The main spring of a prosthetic foot runs from the ankle down to the toes and gives at push-off. Positions are from the point on the sole under the ankle's axis.

- Ankle block: its flat underside rises 30° toward the heel and crosses the axis 76 mm up. It has two M8 threads, 12.5 mm to each side and 17 mm up the slope from the axis. It supports the leaf to about 25 mm ahead.
- Base spring: flat, top face 9 mm up, with two M4 holes 12 mm to each side and 131 mm ahead.
- Rubber blocks are cut to fill the gap between the two springs.
- The shell leaves about 48 mm of width along the slope.
- Load: 1100 N upward, 120 mm ahead, at every step.
- Damp inside the shell. No structural carbon is available. 200 a year.

With carbon ruled out, I use spring steel, which can be shaped soft and hardened afterwards. The leaf is 46 mm wide and follows the ankle block's slope, then curves into the flat of the base spring at 60 mm radius.

Its root is 5 mm thick. Where the taper starts, 21 mm ahead, 1100 N × 99 mm / 192 mm³ gives about 570 MPa. An even thickness would leave the front lazy and heavy, so it thins to 3 mm at the ball and 2.4 at the toes. At 60 mm down the slope it is 4.3 thick and still works at about 530 MPa. If the load moves out to the very tip, the peak may reach 750 MPa, to be tested.

All four bolt holes lie where the leaf hardly bends: under the block, and ahead of the load. A 4 mm slit parts the toes.

The blank is laser-cut and rolled up at the toes; edges and taper are milled. Only then is it hardened and tempered, deburred, shot-peened on the underside and painted against rust. The peening can't be left out: each step stretches the underside from 0 to about 570 MPa, and with the skin that rolling and hardening leave, spring steel of 1450 MPa strength endures only some 350 of that for good. A fatigue test of the peened leaf must confirm it before anyone walks on it.

The part in OpenSCAD (millimetres):

```openscad
// Forefoot leaf.

$fn = 96;

eps = 0.01;
SIDES = [1, -1];

INSOLE_Z = 7;
TOE_CORNER = 12;
KEEL_Z = 76;
KEEL_SLOPE = 30;
KEEL_T = 5;
KEEL_W = 46;
KEEL_R = 60;
KEEL_BACK = 28;
KEEL_TIP = -146;
ROOT_END = -24;
BALL_T = 3;
TOE_T = 2.4;
TOE_SLIT_W = 4;
TOE_SLIT_Y = -128;
HEEL_T = 2;
TOE_Z = INSOLE_Z + HEEL_T;

// all four where the leaf is hardly bent
ANKLE_BOLTS = [for (s = SIDES) [12.5 * s, 17]];
LEAF_BOLTS = [for (s = SIDES) [12 * s, -131]];
ANKLE_HOLE_D = 9;
LEAF_HOLE_D = 4.3;

ARC_STEPS = 32;

function unit(v) = v / norm(v);

// The points of an arc of radius r that rounds the corner at here.
function rounded(before, here, after, r) =
    let (
        a = unit(before - here),
        b = unit(after - here),
        half = acos(a * b) / 2,
        centre = here + unit(a + b) * r / sin(half),
        start = here + a * r / tan(half) - centre,
        first = atan2(start[1], start[0]),
        sweep = (cross(-a, b) > 0 ? 1 : -1) * (180 - 2 * half)
    )
    [for (k = [0 : ARC_STEPS])
        let (angle = first + sweep * k / ARC_STEPS)
        centre + r * [cos(angle), sin(angle)]];

// The point (y, z) at a distance along the keel's top face and below it.
function on_keel(along, below = 0) = [
    along * cos(KEEL_SLOPE) + below * sin(KEEL_SLOPE),
    KEEL_Z + along * sin(KEEL_SLOPE) - below * cos(KEEL_SLOPE)
];

// Where, along the keel, its slope would meet the flat under the toes, on faces that far above the underside of each.
function keel_corner(sloping, flat) =
    (TOE_Z + flat - KEEL_Z + (KEEL_T - sloping) * cos(KEEL_SLOPE)) / sin(KEEL_SLOPE);

// Puts children on the keel's top face, y along its slope.
module keel_plane() {
    translate([0, 0, KEEL_Z]) rotate([KEEL_SLOPE, 0, 0]) children();
}

// An outline (y, z) in the leg's middle plane, made as wide as the keel.
module side_view() {
    top = on_keel(keel_corner(BALL_T, TOE_T), KEEL_T - BALL_T);
    bottom = on_keel(keel_corner(0, 0), KEEL_T);
    root = on_keel(ROOT_END);
    tip_top = [KEEL_TIP, TOE_Z + TOE_T];
    tip = [KEEL_TIP, TOE_Z];
    back = on_keel(KEEL_BACK, KEEL_T);

    rotate([90, 0, 90])
        linear_extrude(KEEL_W, center = true)
            polygon(concat(
                [on_keel(KEEL_BACK), root],
                rounded(root, top, tip_top, KEEL_R),
                [tip_top, tip],
                rounded(tip, bottom, back, KEEL_R + KEEL_T),
                [back]
            ));
}

// What rounding takes off the two corners of an end at y = end.
module end_corners(end) {
    for (side = [0, 1])
        mirror([side, 0, 0])
            translate([KEEL_W / 2 - TOE_CORNER, end - TOE_CORNER, -eps])
                linear_extrude(KEEL_T + 2 * eps)
                    difference() {
                        square(TOE_CORNER + 1);
                        circle(TOE_CORNER);
                    }
}

module toe_slit() {
    translate([0, 0, TOE_Z - eps])
        linear_extrude(KEEL_T + eps)
            hull()
                for (s = SIDES)
                    translate([0, KEEL_TIP + s * (TOE_SLIT_Y - KEEL_TIP - TOE_SLIT_W / 2)])
                        circle(d = TOE_SLIT_W);
}

module drill(spots, d) {
    for (spot = spots)
        translate([spot[0], spot[1], -1])
            cylinder(d = d, h = KEEL_T + 1.5);
}

difference() {
    side_view();

    translate([0, 0, TOE_Z]) mirror([0, 1, 0]) end_corners(-KEEL_TIP);
    keel_plane() translate([0, 0, -KEEL_T]) end_corners(KEEL_BACK);

    toe_slit();

    keel_plane() translate([0, 0, -KEEL_T]) drill(ANKLE_BOLTS, ANKLE_HOLE_D);
    translate([0, 0, TOE_Z]) drill(LEAF_BOLTS, LEAF_HOLE_D);
}
```
